All supply lines of an industrial robot plug in at one panel, which closes a 580 × 92 mm opening in the rear of its cast base. The panel lies in a recess of 670 × 148 mm, with M6 threads at −305, 0 and +305 mm across and 58 mm above and below the centre. Across from that centre it holds a power socket at −115 (body 110 × 34 mm, four M4 screws at ±65 and ±16 from its own centre), two M25 round sockets at −5 and +105, and an M16 air fitting at −250. The round sockets have 14 mm of thread for the panel and a 5 mm nut. People push and pull heavy plugs here, amid dust and splashes. Yearly need: 1,500.

Plug forces call for a stiff plate, and the round sockets' thread allows at most 14 − 5 = 9 mm. I take 4.76 mm mild steel. It also gives the M4 screws of the power socket almost seven turns of thread, so they need no nuts behind the panel.

The plate is 640 × 138 mm. It overlaps the opening by 30 mm at the ends and 23 mm above and below, and lies inside the recess with 5 mm or more all round. Six 7 mm holes take the M6 screws.

The laser cuts everything in one setting: a 112 × 36 mm window, 1 mm clear of the socket's body on each side, and round holes 0.4 mm over their threads. The M4 holes are then tapped. The plate is too long for the tumbler, so a mill breaks both outer edges by 0.5 mm before painting.

The part in CadQuery (millimetres):

```python
"""Connector plate."""

import cadquery as cq

EDGE_BREAK = 0.5  # on the milled edges that a hand meets

PANEL_SHEET = 4.76
PANEL_SCREWS = [(y, z) for y in (-305, 0, 305) for z in (-58, 58)]
SIGNAL_Y = 105
POWER_Y, USER_Y, AIR_Y = -115, -5, -250  # on the connector plate
POWER_HOLES = [(POWER_Y + u, v) for u in (-65, 65) for v in (-16, 16)]  # size 24 B bulkhead housing
SOCKET_THREAD = 25
FITTING_THREAD = 16

blank = (
    cq.Workplane("XY")
    .box(640, 138, PANEL_SHEET, centered=(True, True, False))
    .edges("|Z")
    .fillet(10)
    .faces("<Z or >Z")
    .edges()
    .chamfer(EDGE_BREAK)
)

window = (
    cq.Workplane("XY")
    .center(POWER_Y, 0)
    .rect(112, 36)
    .extrude(PANEL_SHEET)
    .edges("|Z")
    .fillet(3)
)

result = (
    blank.faces(">Z")
    .workplane(origin=(0, 0, 0))
    .pushPoints(PANEL_SCREWS)
    .hole(7)
    .pushPoints([(SIGNAL_Y, 0), (USER_Y, 0)])
    .hole(SOCKET_THREAD + 0.4)
    .pushPoints([(AIR_Y, 0)])
    .hole(FITTING_THREAD + 0.4)
    .pushPoints(POWER_HOLES)
    .hole(4)
    .cut(window)
)
```
